This upright joins the left wheel, clamping slide and winch of a line-hanging robot to its box. 50 a year, outdoors.

Positions are (outward from the wheel axis, up from the soles of the robot's feet), in mm:
- Box: vertical face at −44, up 110 to 226; M5 at 125, 165, 205; 5 mm dowels at 138, 218.
- Wheel (0, 381) and capstan (0, 43): each a 30 × 7 bearing, a motor flange with M4 on a 42 mm square, and 4 mm dowels at (21, −10) and (−21, 10) from the axis.
- Top block: M5 (6, 423), (12, 442); 4 mm dowels (−4, 420), (17, 420).
- Slide, on the centreline: M4 at 158.5, 183.5, 208.5, 233.5; M4 pairs at ±6, up 137 and 255; M5 × 0.5 sensor (−10, 151).
- Guide roller: M6 (74, 382).
- 8 mm pins: (38, 202), (29.7, 29.1), (61.9, 162.4).
- Winch posts: M5 (34, 120), (49, 21), (−32, 22).
- Load: 689 N at the wheel, 25 mm in front of the mast.

Wheel, slide and capstan must stay in line with each other, so one flat plate carries them all and no joint lies between them. It is 10 mm of 6061-T6: the 7 mm bearings fit inside its thickness, and the edge toward the box has room for M5 threads and 5 mm dowels.

The load acts 30 mm from the plate's middle and bends it by 20.7 N m. Beside the upper window 26 × 10 mm remains, which gives 20,700 / 433 = 48 MPa.

At 50 a year the outline and windows are laser-cut. The bearing bores, dowel holes and mounting edge need better than a laser cut, so they are machined, and the edge is cut with 0.5 mm of stock for that. An arm reaches out to the guide roller and a jib to the winch pins. For the top block's dowels one seat is round and the other a slot with 0.5 mm of play each way.

The part in build123d (millimetres):

```python
"""Left mast. The wheel axis is at x = 0 and outward is -x; y counts up from the soles of the feet; the motor flanges sit on the face at z = 0."""

from collections import namedtuple
from math import cos, radians, sin, tan
from build123d import *

PITCH = {2.5: 0.45, 3: 0.5, 4: 0.7, 5: 0.8, 6: 1, 8: 1.25}  # ISO 261 coarse
CLEAR = {2.5: 2.9, 3: 3.4, 4: 4.5, 5: 5.5, 6: 6.6}  # ISO 273 medium
CAP_HEAD = {2.5: 4.5, 3: 5.5, 4: 7, 5: 8.5, 6: 10}  # ISO 4762
SUNK_HEAD = {3: 6.72, 4: 8.96, 5: 11.2}  # ISO 10642
BEARING_SLIP = 0.02
BEARINGS = {6903: (17, 21.2, 30, 7), 6804: (20, 23.8, 32, 7)}  # bore, inner ring, outside, width
THICK_PLATE = 10
FRAME_DOWEL, SMALL_DOWEL, DOWEL_SLACK, LEAD_IN_SIZE = 5, 4, 0.5, 0.5  # of two dowels, one stands in a slot with this play each way toward the other
BOX_L = 280
DECK_H = 226
WHEEL_X = 184
WHEEL_H = 381
MAST_IN, MAST_HALF, MAST_FOOT, MAST_SCREWS_H, MAST_DOWELS_H = BOX_L / 2 - WHEEL_X, 28, 110, (125, 165, 205), (138, 218)
LUG = [(-14, 414), (22, 414), (22, 452), (2, 452)]  # out, height
LUG_SCREWS = [(6, 423), (12, 442)]
LUG_DOWELS = [(-4, 420), (17, 420)]
FLANGE_HOLES = 42
FLANGE_DOWELS = [(-21, -10), (21, 10)]
GUIDE_OUT = 74
GUIDE_H = 382
CAPSTAN_H = 43
CAPSTAN_D = 38
NIP_D = 20
NIP_GAP = 3.8
NIP_ANGLE = 205
SHEAVE_OUT = 38
SHEAVE_H = 202
CORD_SLANT = 67
FUNNEL_MOUTH = (-249, 155)
FUNNEL_PIN = 8
WINCH_POSTS = [(34, 120), (49, 21), (-32, 22)]
Family = namedtuple("Family", "name rail rail_pitch screw carriage holes axis top post feet motor lead")
Motor = namedtuple("Motor", "d length boss pcd screw shaft")
MOTOR_28 = Motor(28, 80, 14, 22, 3, 8)
LARGE = Family("Large", (12, 8), 25, 4, (46, 27, 13), (20, 20), 25, 42, (10, 32, 40), 12, MOTOR_28, 2)
SENSOR_AT = (9, 10)
LIFT_OUT = 72
LIFT_H = 112


def polar(r, angle, x=0, y=0):
    return x + r * cos(radians(angle)), y + r * sin(radians(angle))


def grid(dx, dy, x=0, y=0):
    return [(x + i * dx / 2, y + j * dy / 2) for i in (-1, 1) for j in (-1, 1)]


def handed(side, points):
    return [(side * p[0], *p[1:]) for p in points]


def facing(normal, points):
    """Seats for holes and screws, whose z points out of the face."""
    return [Plane(p, z_dir=normal).location for p in points]


def on(z, points):
    return [Pos(x, y, z) for x, y in points]


def under(z, points):
    return [Pos(x, y, z) * Rot(180, 0, 0) for x, y in points]


UP = (0, 0, 1)
FLIP = Rot(180, 0, 0)
BELOW = (Align.CENTER, Align.CENTER, Align.MAX)
FUNNEL_AT = polar(FUNNEL_PIN, CORD_SLANT, *FUNNEL_MOUTH)


class Slide(namedtuple("Slide", "family start angle host stroke drawn short sensor_side", defaults=[False, -1])):
    """start, angle: the motor's face and the way of travel on a plate of thickness host. drawn: how far out it stands."""

    @property
    def place(self):
        return Pos(*self.start, self.host) * Rot(0, 0, self.angle)

    @property
    def room(self):
        return self.stroke + self.family.carriage[0]

    @property
    def middle(self):
        return self.family.post[0] + self.room / 2

    @property
    def station(self):
        return self.family.post[0] + self.family.carriage[0] / 2 + self.drawn

    @property
    def saddle(self):
        return polar(self.station, self.angle, *self.start)

    @property
    def rail_holes(self):
        count = int((self.room - 10) // self.family.rail_pitch) + 1
        return [(k - (count - 1) / 2) * self.family.rail_pitch for k in range(count)]

    @property
    def sensor(self):
        return self.place * Pos(self.family.post[0] + SENSOR_AT[0], self.sensor_side * SENSOR_AT[1], -self.host) * FLIP

    def feet(self, part):
        post, feet = self.family.post[0], self.family.feet
        points = {"rail": [(self.middle + x, 0) for x in self.rail_holes],
                  "post": [(post / 2, -feet / 2), (post / 2, feet / 2)],
                  "stop": [(self.room + 1.5 * post, -feet / 2), (self.room + 1.5 * post, feet / 2)]}[part]
        return [self.place * seat for seat in under(-self.host, points)]

    def payload_holes(self):
        along, across = self.family.holes
        return grid(*((across, along) if self.angle % 180 else (along, across)), *self.saddle)


PINCH = Slide(LARGE, (0, 132), 90, THICK_PLATE, 62, 56, short=True)
STRIPPER_LIFT = Slide(LARGE, (LIFT_OUT, LIFT_H), 90, THICK_PLATE, 120, 102)


def outline(corners, radius=0):
    """A polygon with round corners; a corner may bring its own radius."""
    with BuildSketch() as sketch:
        Polygon(*[corner[:2] for corner in corners], align=None)
        for x, y, *own in corners:
            if r := own[0] if own else radius:
                fillet(sketch.vertices().sort_by_distance((x, y, 0))[0], r)
    return sketch.sketch


def box(x0, y0, x1, y1):
    return [(x0, y0), (x1, y0), (x1, y1), (x0, y1)]


def slab(corners, thickness, radius=0, z=0, mode=Mode.ADD):
    extrude(Pos(0, 0, z) * outline(corners, radius), thickness, dir=UP, mode=mode)


def windows(shapes, thickness, radius=3, z=0):
    for corners in shapes:
        slab(corners, thickness, radius, z, Mode.SUBTRACT)


def drill(seats, d, depth):
    with Locations(*seats):
        Cylinder(d / 2, depth, align=BELOW, mode=Mode.SUBTRACT)


def lead_in(seats, d, size=LEAD_IN_SIZE):
    with Locations(*seats):
        Cone(d / 2, d / 2 + size, size, align=BELOW, mode=Mode.SUBTRACT)


def seat(seats, d, depth):
    """A reamed or bored hole with its lead-in."""
    drill(seats, d, depth)
    lead_in(seats, d)


def dowel_seats(seats, d, depth):
    """For two dowels: a slot that points at the second and clocks the plate, and a reamed hole that locates it."""
    slot, hole = seats
    seat([hole], d, depth)
    for wider, deep, taper in ((0, depth, 0), (2 * LEAD_IN_SIZE, LEAD_IN_SIZE, 45)):
        with BuildSketch(Plane(slot.position, x_dir=hole.position - slot.position, z_dir=Plane(slot).z_dir)) as mouth:
            SlotCenterToCenter(2 * DOWEL_SLACK, d + wider)
        extrude(mouth.sketch, -deep, taper=taper, mode=Mode.SUBTRACT)


def drill_point(seats, d, depth):
    with Locations(*[place * Pos(0, 0, -depth) for place in seats]):
        Cone(0, d / 2, d / 2 / tan(radians(59)), align=BELOW, mode=Mode.SUBTRACT)


def tapped(seats, size, depth, blind=True):
    drill(seats, size, depth)
    if blind:
        drill(seats, size - PITCH[size], depth + 3 * PITCH[size])


def cleared(seats, size, depth, counterbore=0):
    drill(seats, CLEAR[size], depth)
    if counterbore:
        drill(seats, CAP_HEAD[size] + 0.5, counterbore)


def countersunk(seats, size, depth):
    drill(seats, CLEAR[size], depth)
    lead_in(seats, CLEAR[size], (SUNK_HEAD[size] - CLEAR[size]) / 2)


def slide_holes(slide):
    countersunk(slide.feet("rail") + slide.feet("post") + slide.feet("stop"), slide.family.screw, slide.host)
    if slide.family is LARGE:
        drill([slide.sensor], 5, slide.host)  # M5 x 0.5


DOCK = [(26, 211), (48, 213), (88, 169), (60, 144), (46, 116)]  # out, height: the winch's jib
WINCH_FOOT = [(50, 44), (61, 27), (56, 11), (-20, 11), (-41, 14), (-41, 30)]
NIP_AT = polar((CAPSTAN_D + NIP_D) / 2 + NIP_GAP, NIP_ANGLE, 0, CAPSTAN_H)
WINCH_PINS = [(-SHEAVE_OUT, SHEAVE_H), NIP_AT, (FUNNEL_AT[0] + WHEEL_X, FUNNEL_AT[1])]


def flange_dowels(height):
    return [(x, height + y) for x, y in FLANGE_DOWELS]


def bearing_bore(height):
    """In a mast: the rear bearing of a hub, which comes from the front and stops on the motor flange, and that flange's screws and dowels."""
    bore = BEARINGS[6903][2] + BEARING_SLIP
    seat(under(0, [(0, height)]), bore, THICK_PLATE)
    lead_in(on(THICK_PLATE, [(0, height)]), bore)
    tapped(under(0, grid(FLANGE_HOLES, FLANGE_HOLES, 0, height)), 4, THICK_PLATE, blind=False)
    seat(under(0, flange_dowels(height)), SMALL_DOWEL, THICK_PLATE)


side = -1

head = [(MAST_IN, MAST_FOOT, 1), (MAST_IN, DECK_H, 1), (-MAST_HALF, 244), (-MAST_HALF, 409), (*LUG[0], 1), LUG[3], LUG[2], (*LUG[1], 1), (MAST_HALF, 409)]
near, far, top = LIFT_OUT - 18, LIFT_OUT + 18, LIFT_H + STRIPPER_LIFT.room + 2 * LARGE.post[0]
outrigger = [(MAST_HALF, 218), (near, 218), (near, top), (far, top), (far, LIFT_H), (near - 2, LIFT_H), (24, 90), (-20, 90)]
guide_arm = [(MAST_HALF, GUIDE_H + 6), (GUIDE_OUT + 8, GUIDE_H + 7, 6), (GUIDE_OUT + 8, GUIDE_H - 7, 6), (MAST_HALF, GUIDE_H - 6), (MAST_HALF, DOCK[1][1])]
jib = DOCK[1:] + [(30, 74)] + WINCH_FOOT + [(-27, 70), (-27, 96)]
with BuildPart() as mast:
    slab(handed(side, head + (outrigger if side > 0 else guide_arm + jib)), THICK_PLATE, 3)
    windows([box(-15, 280, 15, 345), box(-16, 102 if side > 0 else 78, 16, 124)], THICK_PLATE, 5)
    bearing_bore(WHEEL_H)
    cleared(on(THICK_PLATE, handed(side, LUG_SCREWS)), 5, THICK_PLATE)
    dowel_seats(under(0, handed(side, LUG_DOWELS)), SMALL_DOWEL, THICK_PLATE)
    tapped(facing((-side, 0, 0), [(side * MAST_IN, h, THICK_PLATE / 2) for h in MAST_SCREWS_H]), 5, 14)
    seat(dowels := facing((-side, 0, 0), [(side * MAST_IN, h, THICK_PLATE / 2) for h in MAST_DOWELS_H]), FRAME_DOWEL, 9)
    drill_point(dowels, FRAME_DOWEL - 0.2, 9)
    slide_holes(PINCH)
    if side > 0:
        windows([box(MAST_HALF, 154, near, 208), [(MAST_HALF, 106), (near, 126), (near, 138), (MAST_HALF, 138)]], THICK_PLATE)
        slide_holes(STRIPPER_LIFT)
    else:
        bearing_bore(CAPSTAN_H)
        tapped(on(THICK_PLATE, [(-GUIDE_OUT, GUIDE_H)]), 6, THICK_PLATE, blind=False)
        seat(on(THICK_PLATE, WINCH_PINS), 8, THICK_PLATE)
        cleared(on(THICK_PLATE, handed(-1, WINCH_POSTS)), 5, THICK_PLATE)

result = mast.part
```
